A bought gear unit has to hang on the side of an indexer's housing, but their screw patterns don't match. Design the part between them. Positions are from the input shaft's axis. The housing has a flat face with four M12 threads at 160 × 160. The gear unit has a Ø90 pilot, 3 high, on the same axis, and four through holes for M10 bolts at 160 × 112, centred 24 toward the motor; its body reaches 68 above and below the axis. Its motor's flange begins 119 out from the axis and reaches 12 back past the unit's mounting face. Its bolts are 130 long and have about 20 left beyond the unit. The Ø30 shaft passes through and needs the unit true to it. The unit's reaction is 139 N m, 280 at a start. The housing face ends 110 below the axis. Allow for 150 a year.

The gear unit's bolts fix the thickness. They have about 20 mm left to screw into, twice their diameter, and 25 mm of plate holds all of it. The M12 heads sink 13 deep, with 12 mm left beneath. They lie just above and below the gear unit's body, so a key still reaches them with the unit in place.

The outline, 214 × 190, just encloses both patterns. It is longer toward the motor, where the gear unit's bolts lie 104 out. It must end there at 117, 2 short of the motor's flange. It reaches 95 below the axis, well within the housing face.

A Ø90 H7 bore centres the gear unit. The plate has no spigot of its own toward the housing: its M12 holes have play, and they are tightened last, when the unit has found its place on the shaft. At 280 N m each of those screws sees about 0.6 kN.

Plain S235 is enough. It is flame-cut, then milled all over, since both faces must be flat and parallel, and blackened.

CAD program (FreeCAD, mm):

```python
"""Adapter plate."""

import FreeCAD as App
import Part
from FreeCAD import Vector

EDGE = 0.5
PITCH = {4: 0.7, 5: 0.8, 6: 1, 8: 1.25, 10: 1.5, 12: 1.75, 14: 2}
CLEAR = {4: 4.5, 5: 5.5, 6: 6.6, 8: 9, 10: 11, 12: 13.5}
COUNTERBORE = {6: (11, 7), 8: (14.5, 8.5), 12: (20, 13)}
SIDE_HOLES = 160
ADAPTER_T, ADAPTER_FRONT, ADAPTER_REAR, ADAPTER_H, ADAPTER_R = 25, -97, 117, 190, 10
REDUCER_MID = 24
REDUCER_BOLTS = (160, 112)
REDUCER_PILOT_D = 90


def corners(across, up):
    return [Vector(i * across / 2, j * up / 2, 0) for j in (1, -1) for i in (-1, 1)]


def sunk(d):
    """The radius of the countersink at the mouth of a thread."""
    return d / 2 + PITCH[d] / 4


def adapter_screws():
    return corners(SIDE_HOLES, SIDE_HOLES)


def reducer_places(spacing, z):
    return [Vector(REDUCER_MID, 0, z) + p for p in corners(*spacing)]


plate = Part.makeBox(ADAPTER_REAR - ADAPTER_FRONT, ADAPTER_H, ADAPTER_T,
                     Vector(ADAPTER_FRONT, -ADAPTER_H / 2, 0))
plate = plate.makeFillet(ADAPTER_R, [e for e in plate.Edges if e.BoundBox.ZLength > ADAPTER_T / 2])
plate = plate.cut(Part.makeCylinder(REDUCER_PILOT_D / 2, ADAPTER_T))
plate = plate.makeChamfer(EDGE, [e for e in plate.Edges if e.BoundBox.ZLength < ADAPTER_T / 2])

down = Vector(0, 0, -1)
for p in adapter_screws():
    top = p + Vector(0, 0, ADAPTER_T)
    plate = plate.cut(Part.makeCylinder(CLEAR[12] / 2, ADAPTER_T, top, down))
    plate = plate.cut(Part.makeCylinder(COUNTERBORE[12][0] / 2, COUNTERBORE[12][1], top, down))
for p in reducer_places(REDUCER_BOLTS, ADAPTER_T):
    plate = plate.cut(Part.makeCylinder(10 / 2, ADAPTER_T, p, down))
    # at 90 degrees the countersink is as deep as its radius exceeds the hole's
    plate = plate.cut(Part.makeCone(sunk(10), 10 / 2, sunk(10) - 10 / 2, p, down))

result = plate
Part.show(result)
```
